A gearmotor turns a truck's steering through one pair of spur gears; this is the small gear.
- Mate: ring gear with 85 teeth, module 3, 20° pressure angle, 20 mm wide, at 153 mm centres.
- Motor shaft: 19 mm diameter, pointing down, with a 6 mm key 28 mm long. The shaft ends 1 mm below the ring gear.
- The mounting plate's underside is 15 mm above the ring gear's top face.
- The motor is lowered with the gear already fitted, through a 60 mm hole in that plate.
- Torque at the ring gear: 150 Nm steady, 300 Nm peak, both ways, over half a turn of the ring.
- Greased, indoors, 40 a year. The gear must not slide down the shaft.

Centres and module leave 17 teeth, which gives 5:1. The tip diameter is 57 mm, so the gear passes the 60 mm hole, and 17 teeth at 20° need no undercut.

At 300 Nm on the ring the pinion carries 60 Nm, or 2.35 kN at its pitch circle. Over 20 mm of contact the tooth root sees about 130 MPa. C45 is ample for that; induction hardening protects the flanks, which work back and forth over the same few turns.

The teeth are 22 mm wide and overlap the ring by 1 mm at each face, so height errors cost no contact. Above them a 36 mm hub, smaller than the tooth roots, lets the hob run out. It brings the length to 34 mm, room for the whole key, and ends 2 mm under the plate. An M6 set screw opposite the keyway holds the gear on the shaft.

The part in CadQuery (millimetres):

```python
"""Steering pinion."""

import math
import cadquery as cq

STEER_MODULE = 3
STEER_PINION_TEETH = 17
RING_WIDTH = 20
BACKLASH = 0.12


def polar(r, angle):
    return r * math.cos(math.radians(angle)), r * math.sin(math.radians(angle))


def teeth(module, count):
    """An involute gear's outline at 20 degrees, with a tooth on +x."""
    pitch, pressure = module * count / 2, math.radians(20)
    base, tip, root = pitch * math.cos(pressure), pitch + module, pitch - module * 1.25

    def half(r):
        roll = math.acos(min(base / r, 1))
        return math.degrees((math.pi / 2 - BACKLASH / module) / count + math.tan(pressure) - pressure - math.tan(roll) + roll)

    low = max(base, root + 0.3 * module)
    flank = [(r, half(r)) for r in (low + (tip - low) * f for f in (0, 0.4, 1))]
    foot = (root, min(half(low) + math.degrees(0.12 * module / root), 180 / count * 0.95))

    outline = cq.Workplane("XY").moveTo(*polar(root, -foot[1]))
    for k in range(count):
        middle = 360 * k / count
        rising = [polar(r, middle - a) for r, a in (foot, *flank)]
        falling = [polar(r, middle + a) for r, a in (foot, *flank)]
        if k > 0:
            outline = outline.lineTo(*rising[0])
        outline = (
            outline.lineTo(*rising[1])
            .threePointArc(rising[2], rising[3])
            .lineTo(*falling[3])
            .threePointArc(falling[2], falling[1])
            .lineTo(*falling[0])
        )
    return outline.close()


PINION_HUB = (RING_WIDTH + 2, RING_WIDTH + 14)


def make_ring_pinion(bore):
    """A pinion for the ring gear, with a set screw in its hub."""
    hub = cq.Workplane("XY").circle(36 / 2).extrude(PINION_HUB[1])
    bore_hole = cq.Workplane("XY").circle(bore / 2).extrude(PINION_HUB[1])
    set_screw = cq.Workplane("YZ", origin=(0, 0, sum(PINION_HUB) / 2)).circle(6 / 2).extrude(-20)
    part = (
        teeth(STEER_MODULE, STEER_PINION_TEETH)
        .extrude(PINION_HUB[0])
        .union(hub)
        .cut(bore_hole)
        .cut(set_screw)
    )
    if bore > 10:
        # DIN 6885 way on the +x side of the hub
        keyway = cq.Workplane("XY").box(bore / 2 + 2.8, 6, PINION_HUB[1], centered=(False, True, False))
        part = part.cut(keyway)
    return part


result = make_ring_pinion(19)
```
